Upper half of the suction fan's housing in a cleaning robot: it leads about 1.7 l/s from the dust bin into the impeller and on to the rear wall. The datum is the fan's axis in the joint plane with the lower half. That half's rim is a spiral of quarter arcs, radius 33 to 40.5, about centres 1.25 off both axes, and opens into a duct that ends at a wall of radius 122.9 round (0, -45). The duct's outer side stays at x 41.75; its inner side slants from (17, 28.7) on the first arc to x -2 at y 73.3, and runs straight from there. The tongue between this side and the spiral is rounded to a radius of 2.5. Screws of 2.6 come at (-14, 38), (-39, -18), (38, -27) and (47.5, 40), and pegs of 2 at (-35, 19) and (45.7, 15). The impeller, radius 30, turns at 7,500 rpm with its top at 5.1 and a collar of radius 16.6 to 17.6 up to 6.0. Above, a foam ring of 34 to 46 diameter, 2.7 high when squeezed, reaches the bin at 10.8; fingers can get at the inlet when the bin is out. 200,000 a year.

The bin and its foam set the top at 8.1 mm, and the impeller's collar needs the room below 6.0 mm. A roof of 1.5 mm fits between them with 0.6 mm over the collar. The cover is moulded in ABS, open at the joint, so it leaves the mould without slides.

- **Leakage:** air would run from the spiral back to the inlet over the impeller. Two rings under the roof take the collar between them, with 0.5 mm on each side.
- **Inlet:** 30 mm across, inside the foam ring. Seven curved ribs of 1.2 mm guard it against fingers.
- **Duct:** the same roof carries on over the duct, and ends on a curve 0.6 mm short of the wall.
- **Joint:** the walls follow the lower half's rim. Flat ears hold four clearance holes of 2.9 mm and two peg holes of 2.15 mm, so the pegs locate and the screws only clamp.

The part in FreeCAD (millimetres):

```python
"""Fan cover."""

import FreeCAD as App
import Part
from FreeCAD import Vector
from math import acos, atan2, cos, degrees, radians, sin, sqrt, tan

CASE_WALL = 1.5  # walls, roof and ears
DRAFT = 1
CLEAR_D = 2.9
EAR_W = 7.6
PEG_D = 2
LUG_W = 5
BODY_R = 125
SHELF_Z = 44.8
SEAL_GAP = 2.7
FAN_Y = 45
FAN_SPLIT_Z = 34
FAN_TOP_Z = SHELF_Z - SEAL_GAP
VOLUTE_R, VOLUTE_STEP, DUCT_X, DUCT_MOUTH_X, DUCT_END_R = 33, 2.5, 17, -2, 122.3
DUCT_OUTER_X = VOLUTE_R + 3.5 * VOLUTE_STEP
FAN_SCREWS = ((-14, 38), (-39, -18), (38, -27), (47.5, 40))
FAN_PEGS = ((-35, 19), (45.7, 15))
INLET_D, GRILLE_RIBS, EYE_GAP = 30, 7, 0.5
EYE_R = 16.6


def polar(radius, angle, x=0, y=0):
    return Vector(x + radius * cos(radians(angle)), y + radius * sin(radians(angle)), 0)


def drafted(grow, start, end, angle=DRAFT):
    """The volute plan at height start, narrowing by the draft angle toward height end."""
    inset = abs(end - start) * tan(radians(angle))
    base = volute_plan(grow).translated(Vector(0, 0, start))
    tip = volute_plan(grow - inset).translated(Vector(0, 0, end))
    return Part.makeLoft([base, tip], True, True)


def rod(at, d, start, end, angle=0):
    """A round post, pin or bore of diameter d at height start, narrowing toward height end."""
    base, way, high = Vector(*at, start), Vector(0, 0, 1 if end > start else -1), abs(end - start)
    if angle:
        return Part.makeCone(d / 2, d / 2 - high * tan(radians(angle)), high, base, way)
    return Part.makeCylinder(d / 2, high, base, way)


def ear(at, toward, width, start, end):
    """A flat lug or a rib that reaches from at into the wall at toward."""
    a, b = Vector(*at, start), Vector(*toward, start)
    along = (b - a).normalize() * (width / 2)
    side = Vector(-along.y, along.x, 0)
    outline = Part.Wire([
        Part.LineSegment(a - side, b - side).toShape(),
        Part.Arc(b - side, b + along, b + side).toShape(),
        Part.LineSegment(b + side, a + side).toShape(),
        Part.Arc(a + side, a - along, a - side).toShape(),
    ])
    return Part.Face(outline).extrude(Vector(0, 0, end - start))


def turned(profile):
    """A profile of (radius, z) revolved about z."""
    points = [Vector(r, 0, z) for r, z in profile]
    face = Part.Face(Part.makePolygon(points + points[:1]))
    return face.revolve(Vector(0, 0, 0), Vector(0, 0, 1), 360)


def volute_plan(grow):
    """A spiral of four arcs that opens anticlockwise into the duct, which widens toward the rear wall."""
    e, far = VOLUTE_STEP / 2, BODY_R - FAN_Y + 5
    centres = ((-e, e), (-e, -e), (e, -e), (e, e))
    tongue = degrees(acos((DUCT_X + e) / VOLUTE_R))
    corner = polar(VOLUTE_R, tongue, *centres[0])
    mouth = Vector(DUCT_MOUTH_X, DUCT_END_R - FAN_Y - 4, 0)
    along = (corner - mouth).normalize()
    out = Vector(along.y, -along.x, 0)

    # The tongue's fillet touches the duct wall and the first arc.
    tip_r = 2.5
    hub = Vector(*centres[0], 0)
    reach = corner + out * tip_r - hub
    run = reach.dot(along)
    back = run + sqrt(run**2 - reach.dot(reach) + (VOLUTE_R + tip_r) ** 2)
    tip = hub + reach - along * back
    to_hub = (hub - tip).normalize()
    first = degrees(atan2(-to_hub.y, -to_hub.x))

    edges = []
    for k, centre in enumerate(centres):
        start, end = 90 * k or first, 90 * (k + 1)
        radius = VOLUTE_R + k * VOLUTE_STEP + grow
        points = [polar(radius, angle, *centre) for angle in (start, (start + end) / 2, end)]
        edges.append(Part.Arc(*points).toShape())

    tip_r -= grow
    wall_end = tip - out * tip_r
    edges += Part.makePolygon([
        Vector(DUCT_OUTER_X + grow, e, 0),
        Vector(DUCT_OUTER_X + grow, far + grow, 0),
        Vector(DUCT_MOUTH_X - grow, far + grow, 0),
        mouth + out * grow - along * (grow * (1 + out.x) / along.x),
        wall_end,
    ]).Edges
    middle = tip + (to_hub - out).normalize() * tip_r
    edges.append(Part.Arc(wall_end, middle, tip + to_hub * tip_r).toShape())
    return Part.Wire(edges)


def fan_half(depth):
    """One half of the spiral housing, from the split at z = 0 to the signed depth."""
    way = 1 if depth > 0 else -1
    lugs = [(p, EAR_W) for p in FAN_SCREWS] + [(p, LUG_W) for p in FAN_PEGS]
    half = drafted(CASE_WALL, 0, depth)
    half = half.common(rod((0, -FAN_Y), 2 * DUCT_END_R, 0, depth, DRAFT))
    half = half.fuse([ear(p, (DUCT_OUTER_X - 3, p[1]) if p[0] > DUCT_OUTER_X else (0.7 * p[0], 0.7 * p[1]), w, 0, way * CASE_WALL) for p, w in lugs])
    return half.cut(drafted(0, 0, depth - way * CASE_WALL)).removeSplitter()


def curved_rib(inner, outer, sweep, width):
    a, m, b = polar(inner, 0), polar((inner + outer) / 2, -0.56 * sweep), polar(outer, -sweep)
    centre = Part.Circle(a, m, b).Center
    # Half the width, square to the rib at its start, middle and end
    da, dm, db = [(p - centre).normalize() * (width / 2) for p in (a, m, b)]
    return Part.Face(Part.Wire([
        Part.Arc(a + da, m + dm, b + db).toShape(),
        Part.Arc(b + db, b + Vector(-db.y, db.x, 0), b - db).toShape(),
        Part.Arc(b - db, m - dm, a - da).toShape(),
        Part.Arc(a - da, a + Vector(da.y, -da.x, 0), a + da).toShape(),
    ]))


def make_fan_cover():
    depth = FAN_TOP_Z - FAN_SPLIT_Z
    roof, rib = depth - CASE_WALL, curved_rib(3.5, INLET_D / 2 + 0.5, -75, 1.2)
    cover = fan_half(depth)

    # swirl grille
    rib = rib.extrude(Vector(0, 0, CASE_WALL)).translated(Vector(0, 0, roof))
    ribs = [rib.rotated(Vector(0, 0, 0), Vector(0, 0, 1), k * 360 / GRILLE_RIBS) for k in range(GRILLE_RIBS)]
    openings = rod((0, 0), INLET_D, roof, depth).cut([rod((0, 0), 2 * 5.5, roof, depth)] + ribs)
    cover = cover.cut([openings, rod((0, 0), 2 * 4, roof, depth)])

    # Two rings take the shroud's collar between them, so that little air runs back to the eye.
    for inner, outer, drop in ((INLET_D / 2, EYE_R - EYE_GAP, 1.7), (EYE_R + 1 + EYE_GAP, EYE_R + 2 + EYE_GAP, 0.9)):
        cover = cover.fuse(turned([(inner, roof), (inner, roof - drop), (outer, roof - drop), (outer, roof)]))
    cover = cover.cut([rod(p, CLEAR_D, 0, CASE_WALL) for p in FAN_SCREWS] + [rod(p, PEG_D + 0.15, 0, CASE_WALL) for p in FAN_PEGS])
    return cover.removeSplitter()


result = make_fan_cover()
Part.show(result)
```
